Each 24 V motor needs one of these at either end of its stator, so 4,000 a year. It keeps the coils off the iron and guides the wire while each tooth is wound.

The iron stack is 40 mm long, with twelve teeth 6 mm wide every 30 degrees. The space for wire runs from 23.6 mm radius, behind the tooth tips, to 34.6 mm at the yoke. The stator's bore is 44 mm and must stay open for the rotor. Each coil has nine turns of two 0.9 mm wires, pulled tight by a needle winder and then varnished.

Measured outward from the stack's end, a wall stands at 8.4 mm at one end. At the other a circuit board rests at 7.5 mm, held by three 2.2 x 6.5 mm tapping screws at 35.8 mm radius, at 60, 180 and 300 degrees from a tooth. The housing bore round you is 78 mm. Both ends must take the same part.

One moulding should line the slots, hold the wire and carry the board. I mould it in PA6-GF30, which stays stiff under winding tension and takes tapping screws.

A 77 mm disc, 1.5 mm thick, covers the end of the stack. From it twelve liners reach 19.5 mm into the slots, with 1 mm walls along the tooth flanks and the yoke, 0.2 mm clear of the iron. They taper by 0.2 mm so that they leave the mould and enter the slots easily. They start at 24.1 mm along the tooth. Their fronts are cut straight across the slot, so the inner edge of each flank wall lies 0.27 mm nearer the tooth tip, at 23.83 mm, which leaves 0.23 mm of play there. Started at 23.8 mm, these edges would run 0.07 mm into the backs of the tooth tips, and the liners would jam at the last 7 mm. Two liners leave 1 mm of bare iron at mid-stack, but the wire stands more than 1 mm off it there.

On each tooth a 3.5 mm finger at the inside and a 6 mm fence at the outside keep the turns in place. The edges over which the wire bends from the disc into the slots are rounded to 0.5 mm, because square ones could hurt its enamel as it is pulled tight. Three bosses, also 6 mm high, set the board at 1.5 + 6 = 7.5 mm, with 1.8 mm holes for the screws. At the other end they stand idle, still 0.9 mm clear of the wall, which saves a second mould.

The part in CadQuery (millimetres):

```python
"""Stator insulator."""

from math import cos, radians, sin
import cadquery as cq

SLOTS = 12
TOOTH_W = 6
SHOE_BACK = 23.6
YOKE_FACE = 34.6
LINER_T, LINER_PLAY, LINER_L, LINER_TAPER = 1, 0.2, 19.5, 0.2
LINER_SETBACK = 0.5  # from the tooth tips' backs; the liners' fronts run straight across the slot, so their inner edges lie 0.27 nearer
WIRE_ROUND = 0.5  # where the tight wire bends from the disc into the slots
INSULATOR_D, INSULATOR_T, FENCE_H, FENCE_T, FENCE_W, FINGER_TIP, FINGER_H, MOULD_DRAFT = 77, 1.5, 6, 1.5, 13, 23.5, 3.5, 1
BOSS_D, BOSS_HOLE, BOSS_ANGLES = 4.8, 1.8, (60, 180, 300)
LINER_FACE = LINER_PLAY + LINER_T
BOSS_R = YOKE_FACE - LINER_FACE + BOSS_D / 2


def polar(r, angle):
    return r * cos(radians(angle)), r * sin(radians(angle))


HALF_SLOT = 180 / SLOTS


def beside_tooth(along, across):
    """A point given along and across the tooth that stands below the slot on +x."""
    c, s = polar(1, HALF_SLOT)
    return along * c + across * s, across * c - along * s


def both_sides(points):
    """Completes a slot's outline, whose last point lies on its centre line."""
    return points + [(x, -y) for x, y in points[-2::-1]]


def slot_back(inset):
    """The tooth's foot and the slot's apex, so far inside the iron."""
    return [beside_tooth(YOKE_FACE - inset, TOOTH_W / 2 + inset), ((YOKE_FACE - inset) / cos(radians(HALF_SLOT)), 0)]


def slot_prism(inset, front, top):
    """A slot's room so far inside the iron, from front outward; it tapers from z = top to the liner's end."""
    outlines = []
    for z in (top, -LINER_L):
        lean = -LINER_TAPER * z / LINER_L
        points = both_sides([beside_tooth(front + lean, TOOTH_W / 2 + inset + lean), *slot_back(inset + lean)])
        outlines.append(cq.Wire.makePolygon([cq.Vector(x, y, z) for x, y in points], close=True))
    return cq.Solid.makeLoft(outlines, True)


def wire_rounds():
    """What is cut off to round the two edges over which the wire bends; their tooth lies on +x."""
    length = YOKE_FACE - LINER_FACE - FINGER_TIP + 1
    section = cq.Workplane("YZ", origin=(FINGER_TIP - 1, 0, 0))
    rounded = section.rect(TOOTH_W + 2 * LINER_FACE, 2 * INSULATOR_T).extrude(length).edges("|X").fillet(WIRE_ROUND)
    return (
        cq.Workplane("YZ", origin=(FINGER_TIP - 1, 0, 0))
        .center(0, INSULATOR_T)
        .rect(TOOTH_W + 2 * LINER_FACE + 1, 2 * WIRE_ROUND)
        .extrude(length)
        .cut(rounded)
        .val()
    )


def around(shape, start_angle):
    """Repeats a shape once per slot about the motor's axis."""
    return (
        cq.Workplane("XY")
        .polarArray(0, start_angle, 360, SLOTS)
        .eachpoint(lambda loc: shape.moved(loc), True)
    )


def on_bosses(cone):
    """Places a cone at each boss, on top of the disc."""
    return (
        cq.Workplane("XY", origin=(0, 0, INSULATOR_T))
        .pushPoints([polar(BOSS_R, a) for a in BOSS_ANGLES])
        .eachpoint(lambda loc: cone.moved(loc), True)
    )


fence = YOKE_FACE - LINER_FACE
bore_corners = [polar(FINGER_TIP / cos(radians(HALF_SLOT)), (2 * i + 1) * HALF_SLOT) for i in range(SLOTS)]

insulator = (
    cq.Workplane("XY")
    .circle(INSULATOR_D / 2)
    .polyline(bore_corners)
    .close()
    .extrude(INSULATOR_T)
    .union(around(slot_prism(LINER_PLAY, SHOE_BACK + LINER_SETBACK, 0), HALF_SLOT))
    .cut(around(slot_prism(LINER_FACE, FINGER_TIP - 1, INSULATOR_T), HALF_SLOT))
    .cut(around(wire_rounds(), 0))
)

fingers = (
    cq.Workplane("XY", origin=(0, 0, INSULATOR_T))
    .polarArray(FINGER_TIP + FENCE_T / 2, 0, 360, SLOTS)
    .rect(FENCE_T, TOOTH_W + 1)
    .extrude(FINGER_H, taper=MOULD_DRAFT)
)
fences = (
    cq.Workplane("XY", origin=(0, 0, INSULATOR_T))
    .polarArray(fence + 0.2 + FENCE_T / 2, 0, 360, SLOTS)
    .rect(FENCE_T, FENCE_W)
    .extrude(FENCE_H, taper=MOULD_DRAFT)
)

result = (
    insulator.union(fingers)
    .union(fences)
    .union(on_bosses(cq.Solid.makeCone(BOSS_D / 2 - 0.05, BOSS_D / 2 - 0.15, FENCE_H)))
    .cut(on_bosses(cq.Solid.makeCone(BOSS_HOLE / 2 - 0.05, BOSS_HOLE / 2, FENCE_H)))
)
```
